On top of a robot's elbow a spring-loaded slide takes up slack in a hose. Its guide rod and spring need a front support that also closes the housing. The base is a flat aluminium shelf, which ends 49 mm ahead of the joint. Behind the joint sits a cover 118 mm wide and 64 high, with top corners rounded 42 mm on one side and 24 on the other. Measure from that joint, the shelf's top and the outer face on the side of the large radius. The 20 mm rod lies 60 mm in and 29 up, and ends 20 mm ahead of the joint, where it must be held endways. The spring, 28 mm outside, pushes forward with up to 122 N. M6 screws come up through the shelf 35 mm ahead, at 26 and 94 mm in. There is 100 mm of room ahead. We build 1,000 a year, for washed-down halls.

This piece is a bracket and a streamlined end cap in one, so I mould it. PA6 with 30% glass stays stiff under a spring that never lets go, and it doesn't rust.

It is a shell with 3 mm walls, open toward the shelf and 88 mm long. Its front 39 mm stand out past the shelf and stay open below; the back wall closes the housing. Its rear edge follows the cover's outline, and it tapers to 108 x 50 mm at the front. The back wall takes the spring, and a 20.1 mm hole in it carries the rod. A cross rib 20 mm farther in stops the rod's end. The upright back and its hole need a slide in the mould.

Two bosses inside take heat-set M6 inserts, since threads cut in plastic wear when the nose is removed. Their holes are 8.0 mm wide at the mouth, as M6 inserts usually want. The bosses are 15 mm wide, which leaves 3.5 mm of wall round the hole; 12 would leave only 2. The hole 94 mm in runs 53 mm up. At that depth the one 26 mm in would break out through the rounded skin by about 0.6 mm, so it ends at 48, which leaves over 3 mm of skin. The spring tips the nose with 122 N x 29 mm = 3.5 N m. Even if only the front edges of the 15 mm bosses bear, 7.5 mm ahead of the screws, that is about 240 N a screw. The front has four shallow grooves, about 1 mm deep.

CAD program (CadQuery, mm):

```python
"""Retractor nose.

The joint is at x = -415, with the front toward -x; the outer face on the side of the large radius is at y = -68, and the shelf's top at z = 0.
The constants for shelf, screws and rod count their heights from 371 mm below the shelf's top.
"""

import math
import cadquery as cq

MOULDED = 3
LID = 6
SHELF = 365
SHELF_TOP = SHELF + LID
GUIDE = (-8, 400)
GUIDE_D = 20
NOSE_FACE = -415
NOSE_BOLTS, NOSE_BOLT_M, NOSE_GROOVES = [(-450, -42), (-450, 26)], 6, range(-32, 29, 20)
NOSE_TIP, NOSE_RIB = NOSE_FACE - 88, NOSE_FACE - 20  # the guide rod ends on the rib
NOSE_ROWS = [(NOSE_FACE, -68, 50, 64, 42, 24), (NOSE_TIP, -58, 50, 50, 34, 20)]  # x, both sides, height, both radii


def section(x, y0, y1, top, r0, r1):
    """An arched outline across x, its sides leaning in by 1.2 mm."""
    lean = math.atan2(1.2, top)
    t0, t1 = (r * math.tan(math.pi / 4 - lean / 2) for r in (r0, r1))  # from each corner to the ends of its arc
    return (
        cq.Workplane("YZ", origin=(x, 0, 0))
        .moveTo(y0, 0)
        .lineTo(y1, 0)
        .lineTo(y1 - 1.2 + t1 * math.sin(lean), top - t1 * math.cos(lean))
        .tangentArcPoint((y1 - 1.2 - t1, top), relative=False)
        .lineTo(y0 + 1.2 + t0, top)
        .tangentArcPoint((y0 + 1.2 - t0 * math.sin(lean), top - t0 * math.cos(lean)), relative=False)
        .close()
        .val()
    )


def disc(d, length, draft, at, way=(0, 0, 1)):
    """A round piece with draft, d wide where it starts."""
    end = d / 2 - length * math.tan(math.radians(draft))
    return cq.Solid.makeCone(d / 2, end, length, cq.Vector(*at), cq.Vector(*way))


def nose_body(wall=0):
    rows = [section(x, y0 + wall, y1 - wall, top - wall, r0 - wall, r1 - wall) for x, y0, y1, top, r0, r1 in NOSE_ROWS]
    ends = (
        cq.Workplane("XZ")
        .polyline([(NOSE_TIP + wall, 0), (NOSE_FACE - wall, 0), (NOSE_FACE - 1.25 * wall, 70), (NOSE_TIP + wall + 2, 70)])
        .close()
        .extrude(80, both=True)
    )
    return cq.Workplane(obj=cq.Solid.makeLoft(rows)).intersect(ends)


rib = cq.Workplane("XY").center(NOSE_RIB - 1.3, 0).rect(1.8, 160).extrude(70, taper=-0.55)
core = nose_body(MOULDED).cut(rib)
for x, y in NOSE_BOLTS:
    core = core.cut(disc(15, 70, -0.55, (x, y, 0)))

nose = nose_body().cut(core)

for y in NOSE_GROOVES:
    groove = (
        cq.Workplane("XY", origin=(NOSE_TIP, y, 12))
        .polyline([(-1, -4), (1.4, -4), (1.4, 4), (-1, 4)])
        .close()
        .workplane(offset=58)
        .polyline([(-1, -6), (3, -6), (3, 6), (-1, 6)])
        .close()
        .loft()
    )
    nose = nose.cut(groove)

nose = nose.cut(disc(GUIDE_D + 0.1, 4, -1, (NOSE_FACE - 4, GUIDE[0], GUIDE[1] - SHELF_TOP), (1, 0, 0)))

for (x, y), depth in zip(NOSE_BOLTS, (48, 53)):  # for the inserts; the first ends lower, under the large radius
    nose = nose.cut(disc(NOSE_BOLT_M + 2, depth, 0.55, (x, y, 0)))

result = nose
```
